- Job: close the cable channel along the outside of a robot's moving link, so that nothing catches the cables and they can't swing out.
- Datum: the middle of the eight cover threads, on the milled face round the channel; u forward along the channel, v across.
- The channel is 82 mm wide and runs from u −425 to 435.
- Eight M6 threads, 12 mm deep, at u ±120 and ±360, v ±50.
- A conduit holder stands up through the channel's rear end as far as u −392. At the front the cables leave past the channel's end.
- Round seats for other holders, flush with the milled face, begin 60 mm either side of the middle line and must stay free.
- Load: cables that push outward as the link swings, and knocks.
- Weld dust and water. Fitters take it off to reach the cables.
- 1,000 a year.

The milled face is flat, so the cover can be a flat plate. I laser-cut it from 2 mm DC01 steel and powder coat it; it has no folds and needs no tool. Steel of that thickness takes a knock between screws 240 mm apart, and the piece still weighs only about 1.5 kg.

Its width lies between two limits. It has to carry the screws, 50 mm from the middle, and stay off the holders' seats at 60. At 116 mm overall it ends at 58, which leaves 8 mm from screw centre to edge and laps the channel's sides by 17 mm.

Lengthwise it starts at u −385, 7 mm from the conduit holder, and runs to 435, where the channel ends. That makes 820 mm. The corners have a radius of 6 mm.

The eight holes are 6.6 mm, so button-head M6 screws find their threads without forcing.

The model, in CadQuery:

```python
"""Link cover."""

import cadquery as cq

CLEAR = {3: 3.4, 4: 4.5, 5: 5.5, 6: 6.6, 8: 9, 10: 11, 12: 13.5, 16: 17.5, 20: 22, 24: 26}

COVER_SCREWS = [(u, v) for u in (-360, -120, 120, 360) for v in (-50, 50)]

t = 2
u0, u1, v0, v1, r = -385, 435, -58, 58, 6

result = (
    cq.Workplane("XY")
    .center((u0 + u1) / 2, (v0 + v1) / 2)
    .rect(u1 - u0, v1 - v0)
    .extrude(t)
    .edges("|Z")
    .fillet(r)
    .cut(cq.Workplane("XY").pushPoints(COVER_SCREWS).circle(CLEAR[6] / 2).extrude(t))
)
```
